A 17 mm timing belt runs with its smooth back on this roller, which must be 59 mm across and turns at up to 7,000 a minute under peaks of 1,500 N. Inside, eleven 6 mm balls on a 43 mm pitch circle carry it, in the plane of the belt's middle, with a cage 45.5 mm across. Measured from that plane, two snap-in seals rest at 4.2 mm on one side and 4.9 mm on the other, each a 48.4 mm steel disc in rubber 1 mm thick, with a bead 50.1 mm across; beyond the first, a 48 mm cover reaches in to 5.7 mm and must stay clear. It works in dust, from -40 to 120 °C, and 300,000 are needed a year.

If the balls run directly in the roller, a separate outer ring and its press fit disappear. The whole pulley is then bearing steel: 100Cr6 turned from tube, hardened to about 61 HRC and ground.

It is 19 mm wide. The 0.4 mm edge chamfers leave 18.2 mm of flat, 0.6 mm more than the belt on each side. The raceway has a radius of 3.1 mm and is 1.1 mm deep, which guides the belt's load both ways along the axis. Behind it are 5 mm of steel.

The 46.8 mm lands clear the cage and end in a shoulder for each seal's disc. A groove 1 mm wide and 49.8 mm across takes the bead, and a 49 mm lip keeps it there. From the lip a 30° cone opens to 51.2 mm. It squeezes the bead in as the seal is pushed home, and leaves the cover at least 0.6 mm. These seal features are turned before hardening.

CAD program (FreeCAD, mm):

```python
"""Pulley."""

import FreeCAD as App
import Part
from FreeCAD import Vector
from math import radians, tan

pulley_d, pulley_w, pulley_edge, mouth_d = 59, 19, 0.4, 51.2
ball_d = 6
pitch_d = 43
race_r = 3.1
ball_play = 0.03  # at each ball, so 0.06 in all, class C5; the press fits inside the bearing's inner ring leave 0.035 of it when cold and 0.02 at 120 C
outer_land_d = 46.8
seal_z = (4.2, 4.9)  # seats above and below the plane of the balls: the cage's back takes the wider room
groove_w, groove_d, keeper_d, keeper_w, keeper_lead = 1, 49.8, 49, 0.3, 30
outer_race = (pitch_d + ball_d + ball_play) / 2 - race_r  # centre of the raceway's arc, from the axis


def pulley_mouth(seat):
    """Radius and height from the seal's seat outward: groove, keeper, and the cone that leads the seal's bead in."""
    keeper = seat + groove_w + keeper_w
    return [(outer_land_d / 2, seat), (groove_d / 2, seat), (groove_d / 2, seat + groove_w), (keeper_d / 2, seat + groove_w), (keeper_d / 2, keeper),
            (mouth_d / 2, keeper + (mouth_d - keeper_d) / 2 / tan(radians(keeper_lead))), (mouth_d / 2, pulley_w / 2),
            (pulley_d / 2 - pulley_edge, pulley_w / 2), (pulley_d / 2, pulley_w / 2 - pulley_edge)]


upper, lower = map(pulley_mouth, seal_z)
race = Part.makeTorus(outer_race, race_r)
points = [Vector(r, 0, z) for r, z in [(r, -z) for r, z in lower] + upper[::-1]]
profile = Part.Face(Part.makePolygon(points + points[:1]))
pulley = profile.revolve(Vector(0, 0, 0), Vector(0, 0, 1), 360).cut(race)

result = pulley
Part.show(result)
```
